A rotary switch hangs behind the metal lid of an outdoor inverter, and its shaft passes through the lid. Seal the joint between lid and switch to IP65, from −20 to 50 °C.

Measured from the shaft's axis:
- The lid has a 10 mm shaft hole and four 4.5 mm screw holes at (±24, ±14). Water can reach all five from the front.
- The switch's face has a 12.2 mm bore in which a hub turns; nothing may touch the hub.
- Round spacers, 7 in diameter and 2 high, surround the screws and fix the gap at 2 mm. They must not fall out while the switch is fitted.
- The lid's seat is a round flat, raised toward the switch. From radius 34 its edge curves away, at a 4.5 mm radius.
- The seal stays on the lid during assembly.
- Make 30,000 a year.

One flat gasket can surround the shaft hole and all four screw holes, so no separate washers are needed. I cut it from 3 mm closed-cell EPDM foam with an adhesive face, which holds it to the lid. A steel rule is enough for this outline.

The spacers close the foam to 2 mm, a squeeze of 1/3 = 33 %, however hard the screws are tightened.

The outline is 61 x 41. That leaves 3.1 mm of foam between each screw hole and the nearest edge. The corners have 5 mm radii, which brings them to 34.8 from the axis, where the seat has dropped by only 0.1. Sharp corners would reach 36.7 and hang over its edge.

The screw holes are 6.8, slightly under the spacers' 7, so the foam grips them until the screws are in. The middle hole is 15, which keeps the foam 1.4 clear of the switch's bore.

The model, in CadQuery:

```python
"""Switch gasket."""

import cadquery as cq

SIDES = (-1, 1)


def both(*points):
    """Each point on the left and on the right."""
    return [(side * x, z) for side in SIDES for x, z in points]


FOAM_T = 3
STOP_HOLE = 6.8
SWITCH_SCREWS = both((24, -14), (24, 14))
SWITCH_GASKET, SWITCH_GASKET_HOLES = (61, 41, 5), [(SWITCH_SCREWS, STOP_HOLE), ([(0, 0)], 15)]

length, width, corner_r = SWITCH_GASKET
result = (
    cq.Workplane("XY")
    .box(length, width, FOAM_T, centered=(True, True, False))
    .edges("|Z")
    .fillet(corner_r)
)
for places, d in SWITCH_GASKET_HOLES:
    result = result.cut(cq.Workplane("XY").pushPoints(places).circle(d / 2).extrude(FOAM_T))
```
